- Carries the road wheels' axles under the chassis plate of a small tracked robot, one rail along each long edge. 6,000 a year; one shape should serve both sides.
- Datum: the plate's underside at its long edge. The plate has 3.2 mm holes on a 5 mm grid, in rows 5, 10 and 15 mm in from the edge.
- Two steel axles, 3 mm thick, cross the robot 50 mm apart with their centres 3 mm below the datum. They may turn in the rail.
- Pupils move either axle in steps of 10 mm.
- Wheel hubs run 0.3 mm outside the plate's edge, so nothing may stand out past it. The floor is 16 mm below the plate.
- Each wheel pushes up with as much as 17.6 N when a hand leans on the robot, 13.5 mm outside the edge.

The axles lie close under the plate, so the rail is a flat angle: a 1.1 mm flange against the plate and a 2.4 mm web, 6 mm high, flush with the edge. At 6,000 a year it is moulded in ABS, and one slide forms all the axle holes.

Six holes at 10 mm pitch give the 50 mm wheelbase from the outer two, and the steps between. Each hole is 3.2 wide and flat on the plate's side, level with a small rib across the flange. The wheels press the axle up against that flat.

Seven screw holes lie between and beyond the axle holes, 10 mm in from the edge. The ribs are cut away round them, so that a nut sits flat. The pattern is symmetrical end to end, so the same rail fits left and right.

The part in build123d (millimetres):

```python
"""Axle rail, drawn upside down: z runs down from the plate's underside, and y outward from its long edge."""

from build123d import *

DRAFT = 1
M3_CLEAR = 3.2
NUT_ROOM = 6.2
PLATE_W = 60
PLATE_Z = 16
RAIL_L, RAIL_W, RAIL_H, RAIL_FLANGE, RAIL_WEB = 68, 13.5, 6, 1.1, 2.4
RAIL_RIB_W, RAIL_RIB_H, RAIL_RIB_L = 0.7, 0.3, 6
RAIL_PITCH = 10
RAIL_BOLT_Y = 20
TRACK_T = 1.2
RIB_H = 1
ROAD_R = 10.8
ROAD_Z = ROAD_R + TRACK_T + RIB_H
WHEEL_BORE = 3.2


def row(count, pitch):
    return [((k - (count - 1) / 2) * pitch, 0) for k in range(count)]


def panel(x0, x1, y0, y1, z, radius=0):
    """A level rectangle at height z."""
    with BuildSketch(Plane.XY.offset(z)) as sketch:
        with Locations(((x0 + x1) / 2, (y0 + y1) / 2)):
            if radius:
                RectangleRounded(x1 - x0, y1 - y0, radius)
            else:
                Rectangle(x1 - x0, y1 - y0)
    return sketch.sketch


def rail_axle_holes():
    """Six flat-bottomed holes in the web, flush with the flange's ribs."""
    with BuildSketch(Plane.XZ.offset(-1)) as holes:
        with Locations(*[(x, PLATE_Z - ROAD_Z) for x, _ in row(6, RAIL_PITCH)]):
            Circle(WHEEL_BORE / 2)
            Rectangle(WHEEL_BORE, PLATE_Z - ROAD_Z - RAIL_FLANGE - RAIL_RIB_H, align=(Align.CENTER, Align.MAX))
    return holes.sketch


def rail_bolts():
    return [(x, RAIL_BOLT_Y - PLATE_W / 2) for x, _ in row(7, RAIL_PITCH)]


with BuildPart() as rail:
    extrude(panel(-RAIL_L / 2, RAIL_L / 2, -RAIL_W, 0, 0), RAIL_FLANGE)
    extrude(panel(-RAIL_L / 2, RAIL_L / 2, -RAIL_WEB, 0, RAIL_FLANGE), RAIL_H - RAIL_FLANGE, taper=DRAFT)
    extrude(rail_axle_holes(), RAIL_WEB + 2, mode=Mode.SUBTRACT)
    with BuildSketch(Plane.XY.offset(RAIL_FLANGE)):  # a rib along the edge, and one across between each two bolt holes
        with Locations((0, -RAIL_W)):
            Rectangle(RAIL_L, RAIL_RIB_W, align=(Align.CENTER, Align.MIN))
            with Locations(*row(6, RAIL_PITCH)):
                Rectangle(RAIL_RIB_W, RAIL_RIB_L, align=(Align.CENTER, Align.MIN))
        with Locations(*rail_bolts()):
            Circle(NUT_ROOM / 2, mode=Mode.SUBTRACT)
    extrude(amount=RAIL_RIB_H)
    with Locations(*rail_bolts()):
        Hole(M3_CLEAR / 2)

result = rail.part
```
